Two of these side by side, 41 mm apart, form the lower leg of a small soccer robot. Taking the knee axis as datum, the ankle axis is 105 mm below it. At each axis the plate bolts to a wheel 22 mm across, with at least four M2 threads on a 16 mm circle and, on the driven side, a hub 8 mm across. On the other side the wheel holds an 11 mm bearing, flush with its face, which the plate must keep in; a cap 6.8 mm across stands 1 mm out of it and doesn't turn with the plate. A cross bar joins the two plates, with M2.5 threads 13 mm ahead of the knee axis, 29 and 37 mm below it. The thigh's plates lie in the same planes as these two; when the knee is folded fully, by 130°, their lower corner comes to 11.9 mm behind the line from knee axis to ankle axis. The servos at both ends turn with up to 3 N·m, and one plate may have to take all of it. A 3.4 mm lead is tied to the outside of the leg in two places. Forty a year, all alike if possible.

Everything it meets lies in one plane, so it stays a flat plate: 2 mm 6061-T6, laser-cut and tumbled. No bend is needed, so the harder alloy does no harm.

Each end is a round eye of 11.5 mm radius, just larger than the wheel, with an 8.2 mm hole that centres on the hub. On the other side the same hole clears the cap by 0.7 mm all round, and its rim keeps the bearing in. A torque of 3 N·m through four screws at 8 mm radius is 94 N each, or 94 / (2 × 2) = 23 MPa on the edge of a hole. At the lowest slots the plate is 26 mm wide, and 3 N·m bends it in its plane to about 14 MPa.

The front edge swells to 18 mm ahead of the axis, which leaves 3.65 mm of metal outside the holes for the cross bar's screws. The rear edge stays straight, 11.5 mm behind the axes, and clears the folded thigh by 0.4 mm. Five pairs of slots, 8 x 2.6 mm, save some weight, and a cable tie passes through any pair round the 5.4 mm web between them. The shape has no inner or outer face, so one drawing serves all four.

The part in build123d (millimetres):

```python
"""Shin plate."""

from build123d import *

SHIN = 105
BOLT_R = 8
BOLTS = [(BOLT_R, 0), (0, BOLT_R), (-BOLT_R, 0), (0, -BOLT_R)]
M2_CLEAR = 2.2
M25_CLEAR = 2.7
PLATE = 2
HUB_HOLE = 8.2
EYE_R = 11.5
SLOT_L, SLOT_W, SLOT_PITCH, SLOT_ROW = 8, 2.6, 13, 4
TIE_Y = -13
TIE_Z = -33
TIE_SCREWS = (-4, 4)


def outline(*corners):
    """A flat face through corners (x, y) or (x, y, radius)."""
    face = Face(Wire.make_polygon([c[:2] for c in corners]))
    for x, y, *radius in corners:
        if radius and radius[0]:
            face = face.fillet_2d(radius[0], [face.vertices().sort_by_distance((x, y, 0))[0]])
    return face if face.normal_at().Z > 0 else -face


def pivot_holes(y):
    with Locations((0, y)):
        Circle(HUB_HOLE / 2, mode=Mode.SUBTRACT)
        with Locations(*BOLTS):
            Circle(M2_CLEAR / 2, mode=Mode.SUBTRACT)


def slot_rows(x, first, count):
    with Locations((x, first - SLOT_PITCH * (count - 1) / 2)), GridLocations(2 * SLOT_ROW, SLOT_PITCH, 2, count):
        SlotOverall(SLOT_L, SLOT_W, rotation=90, mode=Mode.SUBTRACT)


with BuildPart() as part:
    with BuildSketch():
        add(outline((EYE_R, 0), (-EYE_R, 0), (-18, -22, 20), (-18, -48, 40), (-EYE_R, -SHIN), (EYE_R, -SHIN)))
        with Locations((0, 0), (0, -SHIN)):
            Circle(EYE_R)
        pivot_holes(0)
        pivot_holes(-SHIN)
        slot_rows(0, -26, 5)
        with Locations(*[(TIE_Y, TIE_Z + z) for z in TIE_SCREWS]):
            Circle(M25_CLEAR / 2, mode=Mode.SUBTRACT)
    extrude(amount=PLATE)

result = part.part
```
